- One side arm of the spectacles on a tin can head; it holds them in front of the face.
- Datum: the point where a 2.2 mm tapping screw leaves the back of the spectacle front, heading straight back.
- Head: a can of 76.75 mm outside radius. The arm meets it where the wall faces 78° from the front, 16.6 mm outward and 75.8 mm back from the datum.
- At that place, 13 mm below the datum, a 2.9 mm screw goes into the head.
- A 2 mm neck cord hangs from the rear end.
- Appearance: as slim as an ordinary pair of spectacles.
- Load: its own weight and the spectacle front's; children's hands will brush it.
- One needed a year.

The arm has to leave the front squarely, lie flat against a round head and still look slim. Printed PA12 allows the skewed joint and the curved outline in one piece.

The bar is 5.5 mm high and 3 mm thick, and lies in the plane that touches the can. It slopes down to a round pad, 8 mm across, with a 3.4 mm hole for the head screw. Behind the pad it turns down like an ear hook and ends in an eye with a 2.4 mm hole for the cord.

At the front it thickens to a 7 mm block with a 1.8 mm pilot hole, because the 3 mm bar is too thin for the hinge screw.

Slimness costs strength, most of all at the head screw's hole, which leaves only 4.6 mm of the pad's width. A 9.5 N outward pull on the tail's eye, 35 mm along the bar from the hole's centre, gives 9.5 × 35 / 6.9 = 48 MPa, about where PA12 yields.

CAD program (FreeCAD, mm):

```python
"""Right temple. Origin where its screw leaves the back of the spectacle front."""

import math
import FreeCAD as App
import Part
from FreeCAD import Vector

CAN_R = 153 / 2
TIN = 0.25
WALL_R = CAN_R + TIN
M3_HOLE = 3.4
SMALL_PILOT = 1.8
SPEC_BACK = 15
HINGE_X = 58.5
TEMPLE_T = 3
TEMPLE_W = 5.5
TEMPLE_DROP = 13
TEMPLE_PATH = [(-84, 0), (-60, 0, 80), (15, -1.25 * TEMPLE_DROP, 20), (31, -35)]  # x back from where the temple touches the can, y up from its hinge
SIDE_AZ = 78  # degrees from the front; the temple lies flat on the can here


def on_wall(az, z, r=WALL_R):
    """A place on a can that stands on the z axis: Y up, Z out of the wall."""
    turn = App.Placement(Vector(0, 0, 0), App.Rotation(Vector(0, 0, 1), az))
    return turn * App.Placement(Vector(0, -r, z), App.Rotation(Vector(1, 0, 0), 90))


def bends(path, side):
    """Lines and arcs that run at the distance side to the left of a path of (x, y, bend radius) corners."""
    points = [Vector(p[0], p[1], 0) for p in path]
    ways = [(b - a).normalize() for a, b in zip(points, points[1:])]
    left = [Vector(-w.y, w.x, 0) for w in ways]
    last, edges = points[0] + left[0] * side, []
    for k, corner in enumerate(path[1:-1]):
        turn = math.atan2(ways[k].cross(ways[k + 1]).z, ways[k].dot(ways[k + 1]))
        run, hand = corner[2] * math.tan(abs(turn) / 2), math.copysign(1, turn)
        start = points[k + 1] - ways[k] * run + left[k] * side
        centre = start + left[k] * (hand * corner[2] - side)
        end = points[k + 1] + ways[k + 1] * run + left[k + 1] * side
        middle = centre + (left[k] + left[k + 1]).normalize() * (side - hand * corner[2])
        edges.append(Part.LineSegment(last, start).toShape())
        edges.append(Part.Arc(start, middle, end).toShape())
        last = end
    return edges + [Part.LineSegment(last, points[-1] + left[-1] * side).toShape()]


def folded(path, t):
    """The section of a sheet, t thick, whose middle follows the path."""
    a, b = bends(path, t / 2), bends(path, -t / 2)
    first, last = [
        Part.LineSegment(a[k].Vertexes[k].Point, b[k].Vertexes[k].Point).toShape()
        for k in (0, -1)
    ]
    return Part.Face(Part.Wire([*a, last, *reversed(b), first]))


def side_of_head(s=1):
    """The plane that touches the head's right (s = 1) or left side, as the pieces on its front see it."""
    return on_wall(0, 0).inverse() * on_wall(s * SIDE_AZ, 0)


side = App.Placement(Vector(-HINGE_X, 0, -SPEC_BACK), App.Rotation()) * side_of_head()

temple = folded(TEMPLE_PATH, TEMPLE_W).extrude(Vector(0, 0, TEMPLE_T))
# eye for the neck cord
eye_at = Vector(*TEMPLE_PATH[-1], 0)
eye = Part.makeCylinder(TEMPLE_W / 2 + 0.5, TEMPLE_T, eye_at)
eye_hole = Part.makeCylinder(1.2, TEMPLE_T + 2, eye_at - Vector(0, 0, 1))

hinge_at = Vector(0, -TEMPLE_DROP, 0)
hinge = Part.makeCylinder(4, TEMPLE_T, hinge_at)
hinge_hole = Part.makeCylinder(M3_HOLE / 2, TEMPLE_T + 2, hinge_at - Vector(0, 0, 1))

block = Part.makeBox(16, 8, 7, Vector(-76 - 8, -4, TEMPLE_T - 7))
block = block.makeFillet(2, [e for e in block.Edges if e.BoundBox.ZLength > 6])

part = temple.multiFuse([eye, hinge, block]).removeSplitter()
part = part.cut(eye_hole).cut(hinge_hole)
part = part.transformed(side.toMatrix())

# flat against the back of the front, with a pilot for its screw
part = part.cut(Part.makeBox(100, 100, 50, Vector(-50, -50, 0)))
part = part.cut(Part.makeCylinder(SMALL_PILOT / 2, 7, Vector(0, 0, 0), Vector(0, 0, -1)))

result = part
Part.show(result)
```
